Inside a signal tower, circuit boards stand end to end and plug into each other. A piece is needed at each joint to line them up. Heights are from the shoulder of the neck that surrounds the joint.

- Neck: bore 21.5 mm at the shoulder, slightly wider above, 9 mm high. At the upper two joints it belongs to a cover that is screwed round the boards and must turn freely.
- Boards: 1.6 mm thick, 21 mm wide, both in the same plane through the axis. The lower one ends at 6.8 mm and the upper one starts at 9 mm. At the lowest joint the lower board's top is 22.8 mm wide and hangs in two notches in the neck.
- Plug: a four-way header body, 10.16 × 2.54 mm, passes between the boards against their front face.
- Torque from board to board: 0.03 N·m.
- Light must not pass from one level to the next.
- Within 5 mm of these edges, parts on the boards, the plug included, stay inside 17 mm diameter.
- 60,000 a year.

The 2.2 mm between the boards becomes a solid deck, in black polycarbonate so that it stops the light. From it a ring reaches 4 mm over each board, with a slot right across. The slots are 1.9 mm wide at the deck, 0.3 mm more than the board, and open outwards so that the boards find their way in. They pass the torque on: 0.03 N·m across about 20 mm is only 1.5 N. Since they run out through the ring, the lowest board's wider top fits too.

Outside, the piece measures 21.2 mm, at least 0.15 mm clear of the neck all round. It is fixed to no cover, so the neck can turn about it.

One window, 10.8 × 3.1 mm, lets the header through with 0.3 mm to spare on each side. The piece is not quite light-tight: a little light still slips through this gap and the one to the neck, which plugging and turning need. Both must be closed with soft black foam, 1 mm thick: a pad on the deck, cut to fit tightly round the header, and a ring on the neck's end, 24 mm outside and 20.5 mm inside, so that it touches the piece all round. Pressed on at 10 kPa, about 0.7 N in all, the ring brakes the neck by less than 0.01 N·m. All faces draw along the axis, so a simple two-part injection mould makes it.

CAD program (build123d, mm):

```python
"""Carrier. Keys two boards to each other, centres them front to back in a neck and keeps the light in its tier. It is fixed to no module.

z = 0 is the underside of its deck, 6.8 mm above the neck's shoulder; the boards' front faces -Y.
"""

from math import radians, tan
from build123d import *

DRAFT, DEEP_DRAFT = 1, 0.5  # degrees, on short and on long walls
PLAY, LEAD_IN = 0.1, 0.3
SPINE_R, GRIP_R, GRIP_H, DECK_T = 10.6, 8.8, 4, 2.2
BOARD_T = 1.6
PINS = 4
PITCH = 2.54
WINDOW_PLAY = 0.3
GUIDE_W = BOARD_T + 3 * PLAY


def lean(height, angle=DRAFT):
    return height * tan(radians(angle))


def section(*corners):
    """Half section of a round piece through corners (r, z), or (r, z, radius) where they are rounded."""
    with BuildSketch(Plane.XZ) as half:
        Polygon(*[corner[:2] for corner in corners], align=None)
        for r, z, radius in (corner for corner in corners if len(corner) == 3):
            fillet(half.vertices().sort_by_distance((r, z, 0))[0], radius)
    return half.sketch


def skirt():
    """Corners of the ring that stands over a board's top edge, which lies at z = 0."""
    return [(0, 0), (GRIP_R, 0, 0.4), (GRIP_R + lean(GRIP_H), -GRIP_H), (SPINE_R, -GRIP_H)]


def board_slot():
    """The slot across such a ring, with its lead-in."""
    mouth = GUIDE_W / 2 + lean(GRIP_H)
    side = [(GUIDE_W / 2, 0), (mouth, 2 * LEAD_IN - GRIP_H), (mouth + LEAD_IN, -GRIP_H)]
    with BuildPart() as slot:
        with BuildSketch(Plane.YZ):
            Polygon(*side, *[(-y, z) for y, z in side[::-1]], align=None)
        extrude(amount=SPINE_R + 1, both=True)
    return slot.part


top = DECK_T + GRIP_H
with BuildPart() as carrier:
    revolve(section(
        *skirt(), (SPINE_R - lean(top + GRIP_H, DEEP_DRAFT), top, 0.6),
        (GRIP_R + lean(GRIP_H), top), (GRIP_R, DECK_T, 0.4), (0, DECK_T)), Axis.Z)
    add([board_slot(), Pos(0, 0, DECK_T) * Rot(180, 0, 0) * board_slot()], mode=Mode.SUBTRACT)
    with BuildSketch():  # window for the pin header
        with Locations((0, -(BOARD_T + PITCH) / 2)):
            RectangleRounded(PINS * PITCH + 2 * WINDOW_PLAY, PITCH + 2 * WINDOW_PLAY, WINDOW_PLAY)
    extrude(amount=DECK_T, mode=Mode.SUBTRACT)

result = carrier.part
```
